Design a towing eye for the nose of a 15.5 kg robot. Each robot has two and we build one robot a year, so two pieces.

It takes a D shackle with a 6 mm pin and 15.5 mm between its cheeks. The pin lies level and crosswise, 12 mm ahead of the nose's front face. The worst pull is 150 N straight forward, on one eye alone.

The nose is a vertical 1 mm steel sheet with two 4.5 mm holes, one 14 mm above the other; the lower is at the pin's height. Behind the upper hole is a fixed M4 thread. Behind the lower there is only room for a screw's head and washer, put in before the nose is mounted. The eye gets wet and is knocked by stones.

The pull is modest, so plastic will do if it is loaded the right way. PLA would bear it too, but it is brittle and could crack when a stone hits the eye, so I print the lug in nylon (PA12), solid and on its side. The layers then run along the pull and round the eye, and the load doesn't try to peel them apart.

The eye is 14 mm wide, which leaves the shackle 0.75 mm at each cheek. It is 15 mm high round a 6.4 mm hole. The section beside the hole is 2 × 4.3 × 14 = 120 mm², so 150 N gives 1.3 MPa.

A screw from behind enters a brass M4 insert at the eye's root, in line with the pull, so the pull has no lever on it. The insert's hole is 7 mm deep and ends 1.8 mm short of the pin's. Above it, a tab 4 mm thick takes the second screw from the front, which also stops the lug from turning.

CAD program (CadQuery, mm):

```python
"""Tow lug."""

import cadquery as cq

CLEAR = {2.2: 2.5, 2.9: 3.2, 3: 3.4, 4: 4.5, 5: 5.5, 6: 6.6, 8: 9}  # clearance holes
INSERT_LONG = {3: 5, 4: 5}  # heat-set inserts, in holes of d + 1
LUG_W = 14
LUG_OUT = 12
LUG_D = 15
LUG_TAB = 4
LUG_SCREW_UP = 14
SHACKLE_PIN = 6

tab = (
    cq.Workplane("XZ")
    .moveTo(-LUG_W / 2, 0)
    .rect(LUG_W, LUG_SCREW_UP + 6, centered=False)
    .extrude(LUG_TAB)
    .edges("|Y and >Z")
    .fillet(3)
)

eye = (
    cq.Workplane("YZ")
    .moveTo(0, -LUG_D / 2)
    .lineTo(-LUG_OUT, -LUG_D / 2)
    .threePointArc((-LUG_OUT - LUG_D / 2, 0), (-LUG_OUT, LUG_D / 2))
    .lineTo(0, LUG_D / 2)
    .close()
    .moveTo(-LUG_OUT, 0)
    .circle(SHACKLE_PIN / 2 + 0.2)
    .extrude(LUG_W / 2, both=True)
)

lug = (
    tab.union(eye)
    .copyWorkplane(cq.Workplane("ZX"))
    .pushPoints([(LUG_SCREW_UP, 0)])
    .hole(CLEAR[4], LUG_TAB)
    .copyWorkplane(cq.Workplane("ZX"))
    .pushPoints([(0, 0)])
    .hole(5, INSERT_LONG[4] + 2)
)

result = lug
```
